The first of three jaws in an 80 mm chuck must grip bars from 3 to 25 mm outside and rings from 30 to 60 mm inside. Heights are from the chuck's face, outward positive. Its radial guide is 12 mm wide, narrowed to 6 between −11.5 and −4.5, and 12.4 wide below that.

A spiral drives it, widening anticlockwise seen from the face: ridges 2.4 thick at 5 mm pitch, between radii 14 and 26.5, tops at −14.55 and floor at −17.25, with 0.75 root fillets. When the gripping nose stands at 7 mm radius, groove middles on this guide lie at 18 and 23. The nose travels from 1 to 13.5 mm radius. The spiral can push with 10.5 kN. The other guides have other groove positions, so mix-ups must be visible. Dusty use; 1,000 a year.

Bars go between the noses and rings go over steps, so one jaw does both. The nose is a 120° point, so three jaws close to 2 mm, with a ground hollow of 5 mm radius and cross notches for grip. Steps 11.5 and 21.5 mm behind it hold rings from 25 to 70 mm. Their curves, 12.5 and 22.5 mm, match the smallest ring on each.

The six teeth start 1 mm from the nose, so at least two bear at every opening. Sharing 10.5 kN, each sees about 5,250 / (2.1 × 12) = 210 MPa of shear. Bending asks more: the push lands 1.3 mm from the weakest section, which lies part way into the root fillet and is 2.3 thick, so it sees about 5,250 × 1.3 / (12 × 2.3² / 6) = 650 MPa. Hence 42CrMo4, milled, hardened through and ground on its gripping faces. At 45 HRC it yields above 1,200 MPa.

The teeth are crescents, 13.5 mm convex and 27.5 concave: tighter than the spiral's smallest turn and flatter than its largest, so they fit at every radius. They are 2.7 high with 0.75 root fillets, and their tips stop clear of the spiral's own. A 5.6 mm waist runs between the guide's ribs. One dot marks this jaw.

The model, in CadQuery:

```python
"""Jaw A. x runs outward from the gripping nose; z = 50 is the chuck's face."""

import math
import cadquery as cq


def tan(angle):
    return math.tan(math.radians(angle))


run_play = 0.05
guide_width = 12
rib_from = 38.5
rib_to = 45.5
dot_d, dot_pitch, dot_inset = 2, 3, 4  # one, two or three dots pair each jaw with its guide
tooth_fillet = 0.75  # at the roots of the jaw's teeth, as at those of the spiral
spiral_pitch = 5
spiral_base = spiral_pitch / (2 * math.pi)
jaw_least = 1
jaw_width, jaw_web, jaw_foot, jaw_tooth_tip, jaw_top = guide_width - run_play, 5.6, 36.2, 33.5, 66
jaw_land, jaw_tooth = 2 * jaw_least * tan(60), 2.4
nose_radius = 5  # noses and steps are ground as a set, about the axis of their own chuck
first_tooth = 1  # the teeth begin at the nose, so that two or more of each jaw bear at every opening
tooth_convex, tooth_concave = 13.5, 27.5  # teeth and spiral are finish-milled, and not ground after hardening
jaw_length, jaw_treads, notch_depth = 32, (59.5, 53), 1.2
standard_jaw = dict(length=jaw_length, teeth=6, risers=(11.5, 21.5), treads=jaw_treads, radii=(12.5, 22.5), notches=(53.5, 58, 62.5))
relief_d, relief_height, serration_d, serration_height = 2, 0.4, 1.5, 3.8
tread_relief, tread_relief_depth, step_chamfer, heel_chamfer = 4.5, 0.5, 0.7, 1.2


def dot():
    """A spot-drilled mark, from z = 0 down."""
    return (
        cq.Workplane("XZ")
        .polyline([(0, 0), (dot_d / 2, 0), (0, -dot_d / 2)])
        .close()
        .revolve(360, (0, 0, 0), (0, 1, 0))
    )


def dot_places(number, end):
    return [end - dot_inset - k * dot_pitch for k in range(number)]


def tooth_places(number, teeth):
    """Middles of the teeth of jaw 1, 2 or 3: each jaw's lie a third of a pitch further out."""
    return [first_tooth + (k + (number - 1) / 3) * spiral_pitch for k in range(teeth)]


def riser_middle(x, radius):
    """Halfway between a curved riser's centre and its edges, where the serrations cross it."""
    return x - (jaw_width / 2) ** 2 / (4 * abs(radius))


def heel_top(treads, radii):
    """Height of a jaw's outer end."""
    return treads[-1] if radii[0] > 0 else jaw_top


nose_bevel = (jaw_width - jaw_land) / 2 * tan(30)


def tooth_gaps(number, length, teeth):
    """All that is milled away between the teeth."""
    reach = 0.75 * jaw_width  # the teeth are drawn a little wider than the jaw
    low, high = spiral_base - reach, spiral_base + reach
    convex_sag = tooth_convex - math.sqrt(tooth_convex**2 - reach**2)
    concave_sag = tooth_concave - math.sqrt(tooth_concave**2 - reach**2)
    gaps = cq.Workplane("XY", origin=(0, 0, jaw_tooth_tip)).rect(3 * length, 2 * jaw_width)
    for x in tooth_places(number, teeth):
        outer, inner = x + jaw_tooth / 2, x - jaw_tooth / 2
        gaps = (
            gaps.moveTo(outer - convex_sag, low)
            .threePointArc((outer, spiral_base), (outer - convex_sag, high))
            .lineTo(inner - concave_sag, high)
            .threePointArc((inner, spiral_base), (inner - concave_sag, low))
            .close()
        )
    return gaps.extrude(jaw_foot - jaw_tooth_tip)


def jaw(number, length, teeth, risers, treads, radii, notches):
    base = cq.Workplane("XY", origin=(0, 0, jaw_tooth_tip))
    part = (
        base.polyline([(-jaw_least, 0), (nose_bevel, -jaw_width / 2), (length, -jaw_width / 2),
                       (length, jaw_width / 2), (nose_bevel, jaw_width / 2)])
        .close()
        .extrude(jaw_top - jaw_tooth_tip)
    )
    nose = (
        cq.Workplane("XY", origin=(-nose_radius, 0, jaw_tooth_tip))
        .circle(nose_radius)
        .extrude(jaw_top - jaw_tooth_tip)
    )
    part = part.cut(nose)

    # crescent teeth fit the spiral at every radius
    part = part.cut(tooth_gaps(number, length, teeth))
    part = (
        part.edges()
        .filter(lambda e: e.geomType() == "CIRCLE"
                and abs(e.Center().z - jaw_foot) < run_play
                and e.radius() > 2 * nose_radius)
        .fillet(tooth_fillet)
    )

    rib_middle = (rib_from + rib_to) / 2
    for side in (-1, 1):
        groove = cq.Workplane("XY").box(length, jaw_width, rib_to - rib_from + 2 * run_play)
        part = part.cut(groove.translate((length / 2, side * (jaw_web + jaw_width) / 2, rib_middle)))
    for x in dot_places(number, length):
        mark = dot().rotate((0, 0, 0), (1, 0, 0), 90)
        part = part.cut(mark.translate((x, -jaw_web / 2, rib_middle)))

    for x, tread, top, radius in zip(risers, treads, (jaw_top, *treads), radii):  # steps, each relieved at its root and chamfered
        axis_x = x - abs(radius)
        plan = cq.Workplane("XY", origin=(axis_x, 0, tread))
        if radius > 0:
            step = plan.circle(2 * length).circle(radius).extrude(jaw_top - tread)
        else:
            step = plan.circle(-radius).extrude(jaw_top - tread)
        relief = plan.circle(abs(radius)).circle(abs(radius + tread_relief)).extrude(-tread_relief_depth)
        chamfer = (
            cq.Workplane("XZ", origin=(axis_x, 0, 0))
            .moveTo(abs(radius), top)
            .polygon(4, 2 * step_chamfer)
            .revolve(360, (0, 0, 0), (0, 1, 0))
        )
        part = part.cut(step).cut(relief).cut(chamfer)

    # serrations and the heel's chamfer
    side_view = cq.Workplane("XZ")
    part = part.cut(
        side_view.moveTo(length, heel_top(treads, radii))
        .polygon(4, 2 * heel_chamfer)
        .extrude(jaw_width, both=True)
    )
    for x, tread, radius in zip(risers, treads, radii):
        middle = riser_middle(x, radius)
        for height, diameter in ((relief_height, relief_d), (serration_height, serration_d)):
            part = part.cut(
                side_view.moveTo(middle, tread + height).circle(diameter / 2).extrude(jaw_width, both=True)
            )
    for z in notches:
        part = part.cut(
            side_view.polyline([(notch_depth, z), (-1, z + notch_depth + 1), (-1, z - notch_depth - 1)])
            .close()
            .extrude(jaw_width, both=True)
        )
    return part


number = 1

result = jaw(number, **standard_jaw)
```
